- A fixed axle for one road wheel of a tracked robot, held at its inner end only.
- Datum: outer face of the frame plate. The plate is 8 mm thick with a 16.3 mm hole, and 15 mm of free space lies behind it.
- The wheel turns on two 6204 bearings (20 x 47 x 14). They sit from 18 to 32 mm and from 120 to 134 mm, with a loose spacer tube between their inner rings.
- The wheel's inner face runs at 15 mm.
- Both inner rings must be clamped so that they cannot turn.
- Load: 1,600 N upward, midway between the bearings.
- Wet, gritty, with shocks from kerbs. 720 a year.

With the load 76 mm from the plate, the foot sees 1,600 × 0.076 = 122 N m. A 39 mm foot spreads this on the plate, and one M12 bolt from behind holds it. Tipping about the foot's edge asks 122 / 0.0195 = 6.3 kN of the bolt, well within an M12. Its head and washer fit the 15 mm behind the plate.

The critical place is the 18 mm shoulder, where the shaft drops to 20 mm and the bolt's core hole still reaches through. Bending there is 93 N m on a 20 mm round with a 10.3 mm bore, or 127 MPa. 42CrMo4 leaves a wide margin for shocks and for the sharp corner.

A 16 mm pilot, 7 mm long, places the axle in the plate. The shoulder is 26 mm across, so it touches only the bearing's inner ring. The axle ends 0.5 mm short of the outer bearing's outer face, and an M8 bolt with a washer clamps both rings and the spacer. It is turned from bar and zinc plated.

The model, in CadQuery:

```python
"""Road axle."""

import math
import cadquery as cq

HULL_HALF = 205
PAD_H = 15
FRAME_T = 8
FRAME_Y = HULL_HALF + PAD_H
FRAME_OUT = FRAME_Y + FRAME_T
WHEEL_Y = 243
ROAD_W = 122
WHEEL_BEARING = (20, 47, 14)
BEARING_SUNK = 3
AXLE_FOOT = 12
AXLE_PILOT = 7
PILOT_D = 16
PITCHES = {3: 0.5, 4: 0.7, 5: 0.8, 6: 1, 8: 1.25, 10: 1.5, 12: 1.75}


def section(*points):
    """A round piece from its half section, as (radius, z)."""
    return cq.Workplane("XZ").polyline(list(points)).close().revolve(360, (0, 0), (0, 1))


def tapped(d, depth):
    """A blind thread, with its core drilled three pitches deeper."""
    core = round(d - PITCHES[d] + 0.01, 1) / 2
    bottom = depth + 3 * PITCHES[d]
    point = core * math.tan(math.radians(20))
    return section(
        (0, 0), (d / 2, 0), (d / 2, -depth), (core, -depth), (core, -bottom), (0, -bottom - point)
    )


AXLE_SHOULDER = WHEEL_Y + BEARING_SUNK - FRAME_OUT

wheel_w = ROAD_W

end = AXLE_SHOULDER + wheel_w - 2 * BEARING_SUNK - 0.5
r = WHEEL_BEARING[0] / 2

pin = section(
    (0, -AXLE_PILOT),
    (PILOT_D / 2 - 0.5, -AXLE_PILOT),
    (PILOT_D / 2, -AXLE_PILOT + 0.5),
    (PILOT_D / 2, 0),
    (19.5 - 0.5, 0),
    (19.5, 0.5),
    (19.5, AXLE_FOOT - 0.5),
    (19.5 - 0.5, AXLE_FOOT),
    (13, AXLE_FOOT),
    (13, AXLE_SHOULDER),
    (r, AXLE_SHOULDER),
    (r, end - 1),
    (r - 1, end),
    (0, end),
)
pin = pin.cut(
    tapped(12, 17 + AXLE_PILOT).rotate((0, 0, 0), (1, 0, 0), 180).translate((0, 0, -AXLE_PILOT))
)
pin = pin.cut(tapped(8, 19).translate((0, 0, end)))

result = pin
```
